- Purpose: hold a small electric motor upright in a quadcopter's arm and keep its vibration from the sensors on the same board.
- Motor: smooth steel can, 7 mm in diameter, pushed in from above by hand. A stop below sets its height.
- Arm: 1.6 mm board with a 9 mm round hole. The ring of board round the hole is 12.8 mm across and has a 3.8 mm gap on one side.
- Room below the board: a leg stands 6.25 mm from the axis for the first 1 mm, then closes in to 4.8 mm at 2.1 mm down.
- Loads: 0.22 N of lift. Propellers are pulled off with up to 25 N, and the motor must stay put.
- The can gets warm; use is indoors.
- 40,000 a year.

Damping and grip both call for a soft sleeve under squeeze, so this is natural rubber, compression moulded. A split middle plate in the mould forms the groove.

The groove is 1.6 mm wide to match the board. Its waist is 9.2 mm for the 9 mm hole, and the bore is 6.7 mm for the 7 mm can. The free wall of 1.25 mm is left with 1.0 mm between can and board, a squeeze of one fifth. Whether that holds against a 25 N pull is to be tested on the first mouldings.

The flanges are 12.2 mm across as moulded, so they stay inside the ring of board and miss the leg by 0.15 mm. The can then spreads them by nearly 0.1 mm all round, and rubber squeezed out of the groove adds to that, so they may touch the leg. This does no harm, as the rubber is soft and bears on the board anyway. Each flange narrows in a dome to an 8 mm crown, small enough to start in the 9 mm hole. A 0.3 mm chamfer leads the can in. Both ends are alike, so it cannot be fitted upside down.

The part in OpenSCAD (millimetres):

```openscad
// Grommet. z = 0 is the middle of the groove.

$fn = 96;

board_t = 1.6;  // thickness of the arm's board
ring_hole_d = 9;
grommet_d = 12.2;
grommet_crown_d = 8;
grommet_lip = 0.5;
grommet_dome = 1.9;
grommet_dome_r = 4.5;
// free sizes: can and ring squeeze the wall by a fifth
grommet_bore = 6.7;
grommet_waist = ring_hole_d + 0.2;
grommet_lead_in = 0.3;

groove = board_t / 2;
bore = grommet_bore / 2;
top = board_t / 2 + grommet_dome;

// Points between a and b on an arc of radius r that runs counterclockwise, ends left out
function arc_between(a, b, r, steps = 12) =
    let (
        chord = b - a,
        length = norm(chord),
        height = sqrt(r * r - length * length / 4),
        centre = (a + b) / 2 + [-chord.y, chord.x] * height / length,
        start = atan2(a.y - centre.y, a.x - centre.x),
        sweep = 2 * asin(length / 2 / r)
    )
    [for (i = [1 : steps - 1])
        centre + r * [cos(start + sweep * i / steps), sin(start + sweep * i / steps)]];

module half_profile() {
    lip = [grommet_d / 2, groove + grommet_lip];
    crown = [grommet_crown_d / 2, top];
    polygon(concat(
        [
            [bore, 0],
            [grommet_waist / 2, 0],
            [grommet_waist / 2, groove],
            [grommet_d / 2, groove],
            lip
        ],
        arc_between(lip, crown, grommet_dome_r),
        [
            crown,
            [bore + grommet_lead_in, top],
            [bore, top - grommet_lead_in]
        ]
    ));
}

module grommet() {
    rotate_extrude()
        union() {
            half_profile();
            mirror([0, 1]) half_profile();
        }
}

grommet();
```
